At the tip of each arm of a spraying drone, this part carries the rotor's motor on a round tube. Origin: where the rotor's upright axis crosses the tube's axis; x points outward along the arm.

- Tube: 48 mm across, ending at x 32, with a close upright M5 bolt at x 0 that sets the rotor upright.
- Motor: flat base at z 34 with M5 threads at x ±24, y ±37. A 34.9 mm ring under it stands 2.5 mm proud and must centre the motor.
- Three motor leads rise beside the tube, 41.5 mm from the axis.
- A plastic pod hangs from three M4 screws at z -37: (-20, ±19) and (29, 0).
- Thrust 257 N upward, torque 15 N m about the rotor's axis.
- Rain, spray and hosing run through.
- 60,000 a year.

The motor's seat must be parallel to the tube, or the rotor leans. I cast socket and seat in one piece of A380, then bore the one and face the other.

The socket is 78 mm long and 55 mm across, bored to 48.25 mm for glue. It overlaps the tube by 74 mm, a long base for the 15 N m that tries to twist the mount sideways. The M5 bolt passes a close 5.1 mm hole and fixes the angle while the glue sets. Two slides meet inside the socket, so each needs only half the draw.

The flange above is 62 x 88 mm and 5 mm thick, just enough to surround the motor's screws. A 35 mm pilot bore, 3 mm deep, centres the ring and leaves 0.5 mm under it, so the flange seats first. Pockets between seat and socket take out metal and leave ribs. Openings at both sides of the flange let the leads through, and three bosses below take the pod's screws.

The four pockets round the pilot bore open only upward, and without drains would hold water up to 18 mm deep under the motor. So each side wall has three 4 mm drain holes, at x -30, 0 and 27. Both walls need them, as the socket's crown parts the water in the end pockets. At z 17.5 the holes cut 0.5 mm into the pockets' floors, which lie at z 16, so no sill holds water back. They are drilled, as casting them would take two more slides.

CAD program (FreeCAD, mm):

```python
"""Motor mount."""

import math
import FreeCAD as App
import Part
from FreeCAD import Vector

CAST_DRAFT = 1.5
ARM_BORE = 48.25
COLLAR_D = 55
TUBE_HOLE = 5.1  # close on the M5 bolt, which sets the rotor upright
MOUNT_X = (-42, 36)
MOUNT_TOP = 34
MOUNT_FLANGE = 5
DRAIN_D, DRAIN_X, DRAIN_Z = 4, (-30, 0, 27), 17.5  # they cut 0.5 mm into the floors of the pockets under the motor
MOTOR_SCREWS, CUP_SCREWS, CUP_SEAT = (24, 37), [(-20, -19), (-20, 19), (29, 0)], -37
BEARING_D = 35  # 6003
LEAD_WINDOW = 41.5
RETAINER_BORE = 30
PILOT_DEPTH, FACING = 3, 0.4  # the retainer stands out of the base and centres it in the mount
TAP_DRILL = {2.5: 2.05, 3: 2.5, 4: 3.3, 5: 4.2, 6: 5, 8: 6.8}
UP, DOWN = Vector(0, 0, 1), Vector(0, 0, -1)
SIDES = (-1, 1)


def slope(angle):
    return math.tan(math.radians(angle))


def corners(x, y):
    return [(-x, -y), (x, -y), (x, y), (-x, y)]


def rectangle(x0, x1, y0, y1):
    return [(x0, y0), (x1, y0), (x1, y1), (x0, y1)]


def centred(length, width, at=(0, 0)):
    return [(at[0] + x, at[1] + y) for x, y in corners(length / 2, width / 2)]


def outline(points, radius, inset, z):
    """A polygon's wire at height z, moved inward by the inset; rounded corners keep their centres."""
    area = sum(a[0] * b[1] - a[1] * b[0] for a, b in zip(points, [*points[1:], points[0]]))
    points = [Vector(x, y, z) for x, y in (points if area > 0 else points[::-1])]
    sharp, arcs = [], []
    for before, point, after in zip([points[-1], *points[:-1]], points, [*points[1:], points[0]]):
        u, v = point - before, after - point
        u.normalize()
        v.normalize()
        n, m = Vector(-u.y, u.x, 0), Vector(-v.y, v.x, 0)  # inward
        mitre = (n + m) * (1 / (1 + n.dot(m)))
        middle = n + m
        middle.normalize()
        turn = 1 if u.cross(v).z > 0 else -1
        centre = point + mitre * (turn * radius)
        reach = turn * radius - inset
        sharp.append(point + mitre * inset)
        arcs.append((centre - n * reach, centre - middle * reach, centre - m * reach))
    if not radius:
        return Part.makePolygon([*sharp, sharp[0]])
    edges = []
    for arc, following in zip(arcs, [*arcs[1:], arcs[0]]):
        edges.append(Part.Arc(*arc).toShape())
        edges.append(Part.LineSegment(arc[2], following[0]).toShape())
    return Part.Wire(edges)


def prism(points, start, end, draft, radius=0):
    """A polygon, extruded from height start to end; it narrows by the draft on the way."""
    inset = abs(end - start) * slope(draft)
    return Part.makeLoft([outline(points, radius, 0, start), outline(points, radius, inset, end)], True, True)


def cones(d, start, end, draft, centres=((0, 0),)):
    """Round prisms, which narrow by the draft from height start to end."""
    length = abs(end - start)
    return [Part.makeCone(d / 2, d / 2 - length * slope(draft), length, Vector(x, y, start), UP if end > start else DOWN)
            for x, y in centres]


def turned(profile, placement):
    """Revolves a half section of (radius, height) points about the placement's z axis."""
    points = [Vector(x, 0, z) for x, z in profile]
    solid = Part.Face(Part.makePolygon([*points, points[0]])).revolve(Vector(0, 0, 0), UP, 360)
    solid.Placement = placement
    return solid


def bore(at, along, d, depth, thread=0):
    """A drilled hole with its point; a thread is drawn at its major diameter, and given by its length."""
    core = (TAP_DRILL[d] if thread else d) / 2
    step = [(d / 2, thread), (core, thread)] if thread else []
    profile = [(0, 0), (d / 2, 0), *step, (core, depth), (0, depth + core / slope(59))]
    return turned(profile, App.Placement(at, App.Rotation(UP, along)))


def mount_bores():
    drains = [bore(Vector(x, side * (COLLAR_D / 2 + 2), DRAIN_Z), Vector(0, -side, 0), DRAIN_D, 5) for x in DRAIN_X for side in SIDES]  # through the side walls, short of the socket
    return drains + [bore(Vector(0, 0, COLLAR_D / 2 + 1), DOWN, TUBE_HOLE, COLLAR_D + 3), *(bore(Vector(x, y, CUP_SEAT), UP, 4, 10, 8) for x, y in CUP_SCREWS)]


def make_motor_mount():
    (x0, x1), r, top = MOUNT_X, COLLAR_D / 2, MOUNT_TOP + FACING
    # heights run toward +x
    socket = App.Placement(Vector(0, 0, 0), App.Rotation(Vector(1, 1, 1), 120) * App.Rotation(UP, 20))

    part = prism(rectangle(x0 - 2, x1 + 1.5, -r - 1.5, r + 1.5), top, 0, CAST_DRAFT)
    flange = prism(centred(2 * MOTOR_SCREWS[0] + 14, 2 * MOTOR_SCREWS[1] + 14), top, MOUNT_TOP - MOUNT_FLANGE, CAST_DRAFT, 7)
    part = part.fuse(flange).removeSplitter()

    for a, b in ((x0 + 3, -20), (20, x1 - 2)):
        part = part.cut(prism(rectangle(a, b, 1.5 - r, r - 1.5), top, 16, 2, 3))
    for side in SIDES:
        points = [(x, side * y) for x, y in ((-17, 11), (-8, 20), (8, 20), (17, 11), (17, r - 1.5), (-17, r - 1.5))]
        part = part.cut(prism(points, top, 16, 2, 1.5))
    part = part.cut(cones(RETAINER_BORE + 1, top, 16, 2))

    part = part.fuse(turned([(0, x0 - 1), (r, x0 - 1), (r, x1 - 1), (0, x1)], socket)).removeSplitter()
    part = part.cut(Part.makeBox(5, 100, 100, Vector(x0 - 5, -50, -50)))
    for up in SIDES:
        part = part.fuse(cones(13, up * (r - 3), up * (r + 1), 10))
    part = part.fuse(cones(10.5, -12, CUP_SEAT, 2, CUP_SCREWS)).removeSplitter()

    for side in SIDES:
        part = part.cut(prism(centred(25, 20, (0, side * (LEAD_WINDOW + 3))), MOUNT_TOP - MOUNT_FLANGE, top, 2, 4))  # phase leads
    part = part.cut(cones(5.8, top, MOUNT_TOP - MOUNT_FLANGE, 2, corners(*MOTOR_SCREWS)))

    part = part.cut(turned([(0, x0), (ARM_BORE / 2 + 0.8, x0), (ARM_BORE / 2 - 0.7, x0 + 1.5), (0, x0 + 1.5)], socket))
    part = part.cut(turned([(0, x0), (ARM_BORE / 2, x0), (ARM_BORE / 2, x1 + 2), (0, x1 + 2)], socket))
    part = part.cut(Part.makeBox(120, 120, FACING + 1, Vector(-60, -60, MOUNT_TOP)))
    part = part.cut(Part.makeCylinder(BEARING_D / 2, PILOT_DEPTH, Vector(0, 0, MOUNT_TOP - PILOT_DEPTH)))
    for tool in mount_bores():
        part = part.cut(tool)
    return part.removeSplitter()


result = make_motor_mount()
Part.show(result)
```
